On a camera aircraft, a 3 mm plate carrying the camera floats above the deck on six soft mounts, and this part holds each mount together. From the deck upward the stack is a silicone bush 6 mm high, the plate, and a sponge ring 2 mm thick and 16 mm across; bush and ring have 6 mm bores. The stack must be squeezed by 0.6 mm, however hard the mechanic tightens the M3 button-head screw (head 5.7 mm across) that runs down the middle into a nut in the deck. If the 31 N camera load reverses, the worst-placed mount holds down about 12 N. It is in plain view, and 3,000 are needed a year.

Squeeze that doesn't depend on the mechanic calls for a hard stop. The free stack is 6 + 3 + 2 = 11 mm, so a sleeve 10.4 mm long under the cap leaves exactly 0.6 mm of squeeze, and the screw then clamps metal against the deck.

It is turned from 6061-T6 bar, sleeve first, then tumbled and polished because it shows. The sleeve is 6 mm outside, to fill the bores, and 3.4 mm inside for the screw. A screw pulled up to 1 kN puts about 93 MPa on its chamfered end, where that bears round the deck's 4.2 mm hole, well under the alloy's yield. The deck is the weaker side: its phenolic laminate stands about 230 MPa flatwise, so it holds by a factor of about 2.5.

The cap is 14 mm across, to spread the hold-down force over the sponge ring. It tapers from a 1.6 mm rim to 9 mm at the top, and a 6 mm well sinks most of the screw's head.

The model, in CadQuery:

```python
"""Damper post. A domed cap on a sleeve, whose length sets the squeeze of the silicone. z = 0 is the cap's underside."""

import cadquery as cq

M3_CLEAR = 3.4
BELLY, BOTTOM_T, GAP, PLATE_T = 62, 4, 35, 3
FLOOR = BELLY + BOTTOM_T
CEILING = FLOOR + GAP
DECK = CEILING + PLATE_T
BUSH_H = 6
BUSH_BORE = 6
DAMPER_RING_T = 2
DAMPER_SQUEEZE = 0.6
CAP_D, CAP_TOP_D, CAP_H, CAP_RIM, CAP_WELL, CAP_SEAT = 14, 9, 4, 1.6, 6, 2.4
BASE_Z = DECK + BUSH_H
BASE_TOP = BASE_Z + PLATE_T
CAP_Z = BASE_TOP + DAMPER_RING_T - DAMPER_SQUEEZE


def turned(points):
    """A half section of points (radius, z), revolved about z."""
    return cq.Workplane("XZ").polyline(points).close().revolve(360, (0, 0, 0), (0, 1, 0))


foot = DECK - CAP_Z
post = turned([(M3_CLEAR / 2, foot), (BUSH_BORE / 2 - 0.2, foot), (BUSH_BORE / 2, foot + 0.2), (BUSH_BORE / 2, 0), (CAP_D / 2, 0), (CAP_D / 2, CAP_RIM), (CAP_TOP_D / 2, CAP_H),
               (CAP_WELL / 2, CAP_H), (CAP_WELL / 2, CAP_SEAT), (M3_CLEAR / 2, CAP_SEAT)])

result = post
```
